- Holds the left side of an FPV camera in a drone's nose and takes knocks meant for the lens.
- Datum: axis of the nose post where it meets the floor; +x away from the camera, +y toward the tail, z up.
- Post: 5 mm across, 28 mm high, between floor and roof plates that must clamp on the post alone.
- Camera middle at x = −13.5; bodies 19, 20 and 22 mm wide.
- Camera screws, M2: pivot at y = 9.5, z = 14; the second is 5 mm from it and swings between 45° and 90° above +y, for 0 to 45° of tilt.
- Goes on and comes off by hand, and stays put in flight.
- Crashes and wet grass. 500 a year.

Three camera widths on a fixed post call for a part that bends, so it is moulded in TPU and needs no adjuster.

A sleeve 8.8 mm across fits the post. The bore is 5.1 mm, narrowing to 4.8 over the upper 8 mm, so it grips there only and can be pushed on by hand. At 27.7 mm high it leaves 0.3 mm for the plates to clamp on the post.

Behind the sleeve stands a 2.3 mm web with a pivot hole and a curved slot, both 2.2 mm wide. A low pad round the pivot gives a 20 mm camera 0.2 mm of play. The web bends 0.7 mm inward for 19 and 0.8 mm outward for 22.

In front, a solid bumper reaches 8.9 mm ahead of the post's axis. The sleeve is cut flat toward the camera, leaving 0.85 to 1 mm of wall. With the post 13.5 mm from the camera's middle, a 22 mm body would still meet it from about 10° of tilt, 35° short of the range asked. A deeper cut can't cure that: the post's own side would stand 11 mm from the middle, level with the body's. So the plates' designer is asked to move each nose post 1 mm outward, to 14.5 mm from the middle, and the plates' holes and edges round it. The cheek is drawn to suit, with the camera's middle at x = −14.5: sleeve and bumper go outward with the post, while web and pad keep their place beside the camera. The flat stands 11.1 mm from the middle, and a 22 mm body tilts past it with 0.1 mm to spare on each side. The mould must wait until the plates have the move: on posts at 13.5 mm the pad would stand 9.2 mm from the middle, and the web would have to bend 1.8 mm for a 22 mm body.

The part in CadQuery (millimetres):

```python
"""Left cheek. Built round its standoff's axis."""

from math import acos, cos, radians, sin
import cadquery as cq

STANDOFF_L = 28
NOSE_POST = (14.5, -80.5)  # asked of the plates' designer: at 13.5 the post's own side would stand level with the widest camera's
M2_HOLE = 2.2
LEAD_IN = 0.3  # chamfer of the holes that screws and standoffs enter
NOSE_POST_D = 5
CHEEK_SLEEVE_D = 8.8
GRIP, SLIP = 0.2, 0.1  # a soft bore is this much under its rod where it grips, and this much over where it only guides
END_PLAY = 0.3  # of each fitting, so that the plates always clamp on the standoffs
CHEEK_H, CHEEK_GRIP_L = STANDOFF_L - END_PLAY, 8  # a cheek grips at its upper end only, and goes on with about 30 N
CAMERA_WIDTHS, CAMERA_PLAY = (19, 20, 22), 0.2  # micro, digital and mini cameras; play on each side
WEB_X, WEB_T = CAMERA_WIDTHS[2] / 2 + CAMERA_PLAY, 2.3  # inner face and thickness; the webs clear the widest camera
BUMPER_X = CAMERA_WIDTHS[2] / 2 + CAMERA_PLAY / 2  # the corners of all three cameras tilt on between the sleeves and bumpers
SEAT_X, SEAT_D = CAMERA_WIDTHS[1] / 2 + CAMERA_PLAY, 5  # a low pad round each pivot bears on the camera; the soft web gives 0.7 inward or 0.8 outward
BUMPER_SIDE = [(-4, 0), (-7.5, 10), (-8.9, 19), (-8.5, 23.5), (-5, CHEEK_H)]  # (y, z): an arc through the first three, then two facets
WEB_SIDE, WEB_R = [(0, 0), (9, 0), (22, 18.5), (16.5, CHEEK_H), (0, CHEEK_H)], 1.5  # (y, z); radius of the foremost corner
CAMERA_PIVOT, LOCK_R, LOCK_ARC = (9.5, 14), 5, (45, 45)  # the camera's M2 side screws; the slot's start and sweep, for 0 to 45 degrees of tilt


def sleeve_bore(post_d, height, grip_l):
    """The room for a standoff, with a lead-in below. It grips over grip_l at its upper end."""
    tight, loose = (post_d - GRIP) / 2, (post_d + SLIP) / 2
    wall = [(loose, LEAD_IN), (loose, height - grip_l - 1), (tight, height - grip_l)]
    return (
        cq.Workplane("XZ")
        .polyline([(0, 0), (loose + LEAD_IN, 0), *wall, (tight, height), (0, height)])
        .close()
        .revolve(360, (0, 0), (0, 1))
    )


def cheek_plan():
    """Sleeve and bumper from above: sloping from the sleeve to the nose outside."""
    radius, reach = CHEEK_SLEEVE_D / 2, 0.5 - min(y for y, _ in BUMPER_SIDE)
    turn = acos(radius / reach)
    return (
        cq.Workplane("XY")
        .moveTo(-radius, 0)
        .lineTo(-radius, -reach)
        .lineTo(0, -reach)
        .lineTo(radius * sin(turn), -radius * cos(turn))
        .threePointArc((0, radius), (-radius, 0))
        .close()
    )


def lock_point(radius, angle):
    """A point (y, z) round the camera's pivot."""
    return (
        CAMERA_PIVOT[0] + radius * cos(radians(angle)),
        CAMERA_PIVOT[1] + radius * sin(radians(angle)),
    )


# the bumper's crescent, flat toward the camera
crescent = (
    cq.Workplane("YZ", origin=(BUMPER_X - NOSE_POST[0], 0, 0))
    .moveTo(*BUMPER_SIDE[0])
    .threePointArc(*BUMPER_SIDE[1:3])
    .lineTo(*BUMPER_SIDE[3])
    .lineTo(*BUMPER_SIDE[4])
    .lineTo(CHEEK_SLEEVE_D, CHEEK_H)
    .lineTo(CHEEK_SLEEVE_D, 0)
    .close()
    .extrude(2 * CHEEK_SLEEVE_D)
)

# web
web = (
    cq.Workplane("YZ", origin=(WEB_X - NOSE_POST[0], 0, 0))
    .polyline(WEB_SIDE)
    .close()
    .extrude(WEB_T)
    .edges(">Y")
    .fillet(WEB_R)
)

# the camera's seat
seat = cq.Solid.makeCone(
    SEAT_D / 2,
    (SEAT_D + WEB_X - SEAT_X) / 2,
    WEB_X - SEAT_X,
    cq.Vector(SEAT_X - NOSE_POST[0], *CAMERA_PIVOT),
    cq.Vector(1, 0, 0),
)

# pivot hole and locking slot
start, end = LOCK_ARC[0], sum(LOCK_ARC)
outer, inner = LOCK_R + M2_HOLE / 2, LOCK_R - M2_HOLE / 2
pivot_hole = (
    cq.Workplane("YZ")
    .moveTo(*CAMERA_PIVOT)
    .circle(M2_HOLE / 2)
    .extrude(CHEEK_SLEEVE_D, both=True)
)
locking_slot = (
    cq.Workplane("YZ")
    .moveTo(*lock_point(outer, start))
    .threePointArc(lock_point(outer, (start + end) / 2), lock_point(outer, end))
    .tangentArcPoint(lock_point(inner, end), relative=False)
    .threePointArc(lock_point(inner, (start + end) / 2), lock_point(inner, start))
    .tangentArcPoint(lock_point(outer, start), relative=False)
    .close()
    .extrude(CHEEK_SLEEVE_D, both=True)
)

result = (
    cheek_plan()
    .extrude(CHEEK_H)
    .intersect(crescent)
    .union(web)
    .union(cq.Workplane(obj=seat))
    .cut(pivot_hole)
    .cut(locking_slot)
    .cut(sleeve_bore(NOSE_POST_D, CHEEK_H, CHEEK_GRIP_L))
)
```
